This hollow shaft carries the rotor of a robot joint's motor and drives its strain wave reducer with up to 3 N m at about 3,000 rpm, in grease at the reducer's end; 400 are needed a year. From the rear face of the front bearing, forward positive, it takes two 25 × 37 × 7 mm ball bearings at 0 to 7 and −43 to −36 mm, a 28 mm bore rotor at −32 to −4 mm, a 25 mm lip seal at 7.5 to 11.5 mm, the reducer's cam with a 24 mm bore at 32.5 to 43.5 mm and a 22 mm lip seal from 44.5 mm. A brake disc at −55 to −47 mm has a 24 mm bore, an encoder ring that slides on and is bonded at −63.5 to −58 mm has one of 24.09 mm, and a 16 mm tube that turns with the slow output runs through the whole length without touching.

The tube inside and the bearings outside leave little wall. A 19 mm bore clears the 16 mm tube by 1.5 mm all round, and 2.5 mm of steel remains under the cam. Torque is no trouble there: 3 N m gives about 1.8 MPa. The 1.5 mm wall at the nose carries only a seal.

Surface and fit decide the material. Two lip seals run on the shaft, and bearings, cam and brake disc are pressed on, so I use 42CrMo4, quenched and tempered. That gives only about 30 to 35 HRC, and seal makers ask for 45 under lips that run at 4 m/s, so the shaft is also nitrided, to over 50 HRC, before its seats are finish-ground. All seats are ground in one holding, which keeps them on one axis.

The diameters step down from a 31 mm collar toward both ends, so most pieces slide over smaller seats to their own. The brake disc is pressed along the encoder ring's seat, which does no harm. The front bearing would not be so lucky on a plain journal: pressed along 25 mm of full 25.01 mm, over the track of the 25 mm seal, it could score it. So from 7.5 to 32 mm the shaft is ground to 24.95 mm, which the seal still takes and the bearing slides over. The rotor stops against the collar and is bonded on 27.94 mm. The bearings press on 25.01 mm, cam and disc on 24.03 mm. Short tapers lead the pressed pieces on.

The model, in CadQuery:

```python
"""Motor shaft 25. The rear face of the front bearing lies at z = -4, and +z points forward, to the reducer."""

import cadquery as cq

BREAK = 0.5
BOND = 0.06
PRESS = 0.03
K5 = 0.01
TRACK = 0.05  # the lip seal's track lies so much under the bearing's bore, and the front bearing slides over it
FLANGE_T = 3
END_TURNS = 4
WAVE_ROOM = 1

ring = (110, 92, 68, 21)  # crossed roller bearing: outside, raceway, bore, width
spline = (85, 10, 63.5, 88)  # circular spline: outside, width; flexspline: outside, bore of its rim
motor = (76, 26, 44, 28)  # stator outside, stack length, rotor outside, rotor bore
bearing = (6805, 25, 37, 7, 28.8)  # ISO 15 number, bore, outside, width, inner ring's outside
nose = (22, 28, 4)  # lip seal on the output's side: bore, outside, width
tube = (16, 1, 19)  # cable tube: outside, wall; the motor shaft's bore
brake = (66, 13.5, 2)  # outside, length, N m

ring_z = 3 * FLANGE_T
heads_z = ring_z + ring[3]
spline_z = heads_z + 0.5
plate_z = spline_z + spline[1]
front_z = FLANGE_T - bearing[3]
stack_z = front_z - 1 - END_TURNS - motor[1]
wall_z = stack_z - END_TURNS - 1
rear_wall = max(bearing[3] + WAVE_ROOM + 2, 9)
back_z = wall_z - rear_wall
brake_z = back_z - brake[1]


def section(*points):
    """Half the section of a round piece through (diameter, z), with a chamfer as third size."""
    flat = []
    for before, p, after in zip(points[-1:] + points[:-1], points, points[1:] + points[:1]):
        a, b, c = (cq.Vector(q[0] / 2, q[1]) for q in (before, p, after))
        corner = [b + (n - b).normalized() * p[2] for n in (a, c)] if len(p) == 3 else [b]
        flat += [(v.x, v.y) for v in corner]
    return cq.Workplane("XZ").polyline(flat).close()


def shaft_steps():
    """The motor shaft from its tail to its nose: diameter, from z, to z."""
    stops = (
        brake_z - 3.5,
        wall_z - bearing[3] - 0.5,
        wall_z,
        stack_z + motor[1] + 1,
        front_z - 1.5,
        front_z,
        front_z + bearing[3] + BREAK,
        spline_z - 2,
        plate_z - 1,
        plate_z + nose[2] - 0.5,
    )
    tail, journal, rotor = bearing[1] - 1 + PRESS, bearing[1] + K5, motor[3] - BOND
    diameters = (tail, journal, rotor, motor[3] + 3, rotor, journal, bearing[1] - TRACK, tail, nose[0])
    return list(zip(diameters, stops, stops[1:]))


steps = shaft_steps()
points = [p for d, z0, z1 in steps for p in ((d, z0), (d, z1))]
for k in (0, 4, -1):
    points[k] += (0.3,)
for k, inward in ((2, BREAK), (-7, -BREAK), (-5, -BREAK), (-3, -BREAK)):
    points[k] = (points[k][0], points[k][1] + inward)

result = section((tube[2], steps[0][1]), *points, (tube[2], steps[-1][2])).revolve(360, (0, 0, 0), (0, 1, 0))
```
